In the nose leg of a small aircraft, a coil spring sits inside a hollow strut. This part passes the spring's force to a roller on the wheel's fork.

Datum: the mouth of the strut's bore, which faces down. The bore is 14 mm across, in plain aluminium, and 80 mm deep; its last 2 mm narrow to 13.75. The spring lies against the floor: 13.6 mm outside, 2.7 mm wire, 45 mm long at rest. The roller is hardened, 12 mm across, and its top stands 37.6 mm below the mouth at rest.

The roller rises 8.9 mm while it wanders across the bore's axis, from 5 mm on one side to 5.6 mm on the other. The spring gives 185 to 600 N. The stroke must end on metal before the coils touch; in a hard landing the roller then pushes with about 2.8 kN. Grit and wet get in. We build 100 a year.

A roller crossing a small face under 600 N would wear soft metal, and the leg gets wet, so I take 420 stainless, turned, hardened, and ground on the sliding body.

The body is 13.92 mm in diameter, 0.08 mm under the bore. It is 72.6 mm long: 37.6 reach down to the roller and 35 stay in the bore at rest, which steadies it against the off-centre push. The flat foot keeps the roller's path of 5.6 mm inside its 6.5 mm usable radius.

Above the body a 7 mm pin runs up inside the spring, whose bore is 8.2 mm, and keeps it straight. The pin is 36 mm long, so it meets the bore's floor after about 9 mm of stroke, with the spring still 36 mm long. In the hard landing it carries what the spring doesn't, 2.2 kN on the 28 mm² of its chamfered tip, or 78 MPa.

CAD program (build123d, mm):

```python
"""Plunger. z runs up from its foot, which lies on the roller; at rest the mouth of the strut's bore is at z = 37.6."""

import math
from build123d import *

STRUT_FOOT = -160
PIVOT_DROP = 9
FORK_ANGLE = 60
ROLLER_AT = 40
ROLLER_D = 12
FORK_TRAVEL = 20
PLUNGER_PLAY = 0.08
PLUNGER_D = 14
PLUNGER_BORE = 80
SPRING_FITTED = 45


def sin(a):
    return math.sin(math.radians(a))


PLUNGER_Z = STRUT_FOOT - PIVOT_DROP - ROLLER_AT * sin(FORK_ANGLE) + ROLLER_D / 2
PLUNGER_L = STRUT_FOOT + PLUNGER_BORE - SPRING_FITTED - PLUNGER_Z
PLUNGER_TRAVEL = ROLLER_AT * (sin(FORK_ANGLE) - sin(FORK_ANGLE - FORK_TRAVEL))


def turned(*profile):
    with BuildPart() as piece:
        with BuildSketch(Plane.XZ):
            Polygon(*profile, align=None)
        revolve(axis=Axis.Z)
    return piece.part


def plunger_profile():
    """Its pin guides the spring, and ends the stroke on the floor of the strut's bore."""
    r, pin, end = (PLUNGER_D - PLUNGER_PLAY) / 2, 3.5, PLUNGER_L + SPRING_FITTED - PLUNGER_TRAVEL - 0.05
    return [(r - 0.5, 0), (r, 0.5), (r, PLUNGER_L), (pin, PLUNGER_L), (pin, end - 0.5), (pin - 0.5, end)]


result = turned((0, 0), *plunger_profile(), (0, plunger_profile()[-1][1]))
```
